Current leaves a meter's coil through a hairspring. This part anchors the spring's outer end and passes the current to a wire. Heights are from the part's seat, positive away from the coil.

- Seat: insulating bush on the coil's axis, flange 5 mm across, neck 3 mm across and 0.25 mm high. An insulating washer and a nut clamp from above.
- Hairspring: outer end at a radius of 3.2 mm, its strip between -4.53 and -4.85 mm. It is soldered on.
- A metal arm at the other potential lies between -1.8 and -3.0 mm, reaching 2.5 mm either side of the axis. No contact allowed.
- Lead: 0.8 mm over its insulation, soldered on, well clear of the spring.
- Must not be magnetic. Current 50 µA.
- One per meter: 20,000 a year.

Both joints are soldered and a magnet is near, so brass C260 fits. Strip of 0.3 mm is stamped and bent once.

The eye is 5.2 mm across with a 3.1 mm hole, which drops over the bush's neck and can't touch the bearing screw inside it.

A leg 1.2 mm wide bends down with its inner face 3.2 mm from the axis, exactly where the spring ends, and runs to -4.95 mm. It therefore backs the strip's whole width with 0.1 mm to spare. On the way it passes the live arm with 0.7 mm of air.

The wire's lug points 90° away from the leg. Its 1 mm eye is 5 mm from the axis, so the heat of the second joint has to travel through the clamped eye before it reaches the spring. The bend's inner radius equals the thickness, which brass takes without cracking.

The part in FreeCAD (millimetres):

```python
"""Rear tab."""

import math

import FreeCAD as App
import Part
from FreeCAD import Vector

SPRING_R = 3.2
FRAME_T = 1.2
BRIDGE_Z = 10.5
STRIP_T = 0.3
STRIP_BEND_R = 0.3
EYE_D = 5.2
LEG_W = 1.2
LEG_END = 8.55
BUSH_T = 0.6
TAB_HOLE = 3.1
TAB_LUG = 5
TAB_LUG_W = 2.2
WIRE_EYE = 1
NUT2_H = 1.2
BRIDGE_TOP = BRIDGE_Z + FRAME_T
LEVER_Z = BRIDGE_TOP + NUT2_H
TAB_Z = LEVER_Z + BUSH_T


def spring_leg(height):
    """The finger along +x that is bent down to a hairspring's outer end."""
    outer = SPRING_R + STRIP_T
    end = LEG_END - height
    y = -LEG_W / 2
    bend = Vector(SPRING_R - STRIP_BEND_R, y, -STRIP_BEND_R)
    diagonal = Vector(math.sqrt(0.5), 0, math.sqrt(0.5))

    inner_arc = Part.Arc(
        Vector(bend.x, y, 0),
        bend + diagonal * STRIP_BEND_R,
        Vector(SPRING_R, y, bend.z),
    ).toShape()
    outer_arc = Part.Arc(
        Vector(outer, y, bend.z),
        bend + diagonal * (STRIP_BEND_R + STRIP_T),
        Vector(bend.x, y, STRIP_T),
    ).toShape()
    profile = Part.Wire([
        Part.makeLine(Vector(0, y, 0), Vector(bend.x, y, 0)),
        inner_arc,
        Part.makeLine(Vector(SPRING_R, y, bend.z), Vector(SPRING_R, y, end)),
        Part.makeLine(Vector(SPRING_R, y, end), Vector(outer, y, end)),
        Part.makeLine(Vector(outer, y, end), Vector(outer, y, bend.z)),
        outer_arc,
        Part.makeLine(Vector(bend.x, y, STRIP_T), Vector(0, y, STRIP_T)),
        Part.makeLine(Vector(0, y, STRIP_T), Vector(0, y, 0)),
    ])
    return Part.Face(profile).extrude(Vector(0, LEG_W, 0))


leg = spring_leg(TAB_Z)

lug_r = TAB_LUG_W / 2
lug_profile = Part.Wire([
    Part.makeLine(Vector(-lug_r, 0, 0), Vector(-lug_r, -TAB_LUG, 0)),
    Part.Arc(
        Vector(-lug_r, -TAB_LUG, 0),
        Vector(0, -TAB_LUG - lug_r, 0),
        Vector(lug_r, -TAB_LUG, 0),
    ).toShape(),
    Part.makeLine(Vector(lug_r, -TAB_LUG, 0), Vector(lug_r, 0, 0)),
    Part.makeLine(Vector(lug_r, 0, 0), Vector(-lug_r, 0, 0)),
])
lug = Part.Face(lug_profile).extrude(Vector(0, 0, STRIP_T))

tab = Part.makeCylinder(EYE_D / 2, STRIP_T).fuse(lug).fuse(leg).removeSplitter()
tab = tab.cut(Part.makeCylinder(TAB_HOLE / 2, STRIP_T))
tab = tab.cut(Part.makeCylinder(WIRE_EYE / 2, STRIP_T, Vector(0, -TAB_LUG, 0)))

result = tab
Part.show(result)
```
